The iron core of a voltage transformer is cast into epoxy, which shrinks as it cures and would squeeze the iron and crack. Something soft has to lie between them. The core comes as two C-shaped halves; design the cover for one.

- Core half: 125 mm from its cut faces to its back, 185 mm high, limbs 50 x 56 mm, corners of 55 mm radius outside and 5 mm inside.
- The cut faces must meet metal to metal.
- The upper limb, already covered, is pushed into a tube of 79.5 mm bore.
- An earthing strip, 8 x 0.5 mm, is soldered under the lower limb, 36 to 48 mm from the cut face, and must come out through the cover. Its middle lies 23.5 mm to the left of the limb's middle, looking at the cut faces. At 48 mm it turns straight down, to a brass foot insert whose top is 8 mm below the limb.
- It must stand the resin's curing heat and let no resin through to the iron.
- 1,200 a year.

The tube sets the thickness. A bare limb of 50 x 56 mm measures 75.1 mm across its corners. With 2 mm of cover all round it is 54 x 60 mm, or 80.7 mm across sharp corners, and would jam in 79.5 mm. Rounding the outer edges to 2 mm brings that down to 79.1 mm, and the half slides in.

Silicone stays soft and stands the curing heat. I mould it directly round the core half with its earthing strip already soldered on. That leaves no seam along the half for resin to enter, and the strip passes out through rubber that was formed round it.

The cover follows the whole C, inside the window as well as outside, since the resin shrinks onto every face. Its edges end flush with the two cut faces but for a low rib, and the faces stay bare so that the halves close without a gap.

The rib keeps the resin out at that joint. Plain flush edges would only touch, with nothing to press them together, and thin resin could creep between them to the iron. So the mould raises a rib on these edges, 1 mm wide and 0.3 mm high, all round each limb along the side away from the iron. The steel band round the closed core squeezes rib against rib, and must be drawn tight until the cut faces meet. The squeezed rubber bulges outward, where the tube leaves it 0.2 mm at the corners and more along the flats. Wet sealant won't do here: edges that close flush would press it in between the cut faces.

The part in build123d (millimetres):

```python
"""Core pad. Silicone round each half of the core, which takes up the resin's shrinkage.

x = 0 is the plane of the cut faces, and z = 0 the transformer's base, 33 below the iron.
"""

from math import atan2, cos, degrees, dist, radians, sin
from build123d import *

def polar(radius, angle, centre=(0, 0)):
    return (centre[0] + radius * cos(radians(angle)), centre[1] + radius * sin(radians(angle)))


def heading(start, end):
    return degrees(atan2(end[1] - start[1], end[0] - start[0]))


FOOT_INSERT_H = 25
VT_COIL_Z = 193
VT_CORE, VT_LIMB, VT_CORE_W = (250, 185), 50, 56
CORE_PAD_T = 2
SEAL_RIB = (1, 0.3)  # width, height
EARTH_STRAP, EARTH_STRAP_AT = (12, 8, 0.5), (48, 23.5)  # each leg, width, thickness
CUT = Mode.SUBTRACT


def outline(points, plane=Plane.XY):
    """A polygon; a third number rounds that corner."""
    with BuildSketch(plane) as sketch:
        Polygon(*[p[:2] for p in points], align=None)
        for radius in sorted({p[2] for p in points if any(p[2:])}):
            corners = [p[:2] for p in points if p[2:] == (radius,)]
            fillet([v for v in sketch.vertices() if any(dist(c, (v.X, v.Y)) < 1e-5 for c in corners)], radius)
    return sketch.sketch


def folded(points, thickness, radius, plane):
    """The section of a bent strip; the metal lies to the left of the points."""
    ways = [heading(a, b) for a, b in zip(points, points[1:])]
    near, far = [points[0]], [polar(thickness, ways[0] + 90, points[0])]
    for point, before, after in zip(points[1:], ways, ways[1:]):
        turn = (after - before + 180) % 360 - 180
        near.append((*point, radius + thickness * (turn > 0)))
        far.append((*polar(thickness / cos(radians(turn / 2)), before + turn / 2 + 90, point), radius + thickness * (turn < 0)))
    return outline([*near, points[-1], polar(thickness, ways[-1] + 90, points[-1]), *far[::-1]], plane)


def vt_core_ring(plane=Plane.XY, grown=0):
    """About the middle of the wound limb."""
    length, height = VT_CORE
    with BuildSketch(plane) as ring:
        with Locations((0, (VT_LIMB - height) / 2)):
            RectangleRounded(length + 2 * grown, height + 2 * grown, VT_LIMB + 5 + grown)
            RectangleRounded(length - 2 * (VT_LIMB + grown), height - 2 * (VT_LIMB + grown), 5 - grown, mode=CUT)
    return ring.sketch


CORE_PLANE = Plane.XZ.shift_origin((0, 0, VT_COIL_Z))


def padded_core():
    with BuildPart() as ring:
        extrude(vt_core_ring(CORE_PLANE, CORE_PAD_T), VT_CORE_W / 2 + CORE_PAD_T, both=True)
        fillet(ring.faces().filter_by(Axis.Y).edges(), CORE_PAD_T)
    return ring.part


def make_core_earth():
    """A cranked strap, soldered under one half of the core and on a foot insert."""
    (leg, width, thickness), (x, y) = EARTH_STRAP, EARTH_STRAP_AT
    top = VT_COIL_Z + VT_LIMB / 2 - VT_CORE[1] - thickness
    with BuildPart() as piece:
        extrude(folded([(x - leg, top), (x, top), (x, FOOT_INSERT_H), (x + leg, FOOT_INSERT_H)], thickness, thickness, Plane.XZ.offset(-y)), width / 2, both=True)
    return piece.part


ring, strap = padded_core(), make_core_earth()
with BuildPart() as piece:
    add(ring)
    split(bisect_by=Plane.YZ)
    extrude(vt_core_ring(CORE_PLANE), VT_CORE_W / 2, both=True, mode=CUT)
    add(strap, mode=CUT)
    with BuildSketch(Plane.YZ):  # a rib round each limb, drawn as moulded; the closed core squeezes it flat
        with Locations((0, VT_COIL_Z), (0, VT_COIL_Z + VT_LIMB - VT_CORE[1])):
            for grown, mode in ((CORE_PAD_T, Mode.ADD), (CORE_PAD_T - SEAL_RIB[0], CUT)):
                RectangleRounded(VT_CORE_W + 2 * grown, VT_LIMB + 2 * grown, grown, mode=mode)
    extrude(amount=-SEAL_RIB[1])

result = piece.part
```
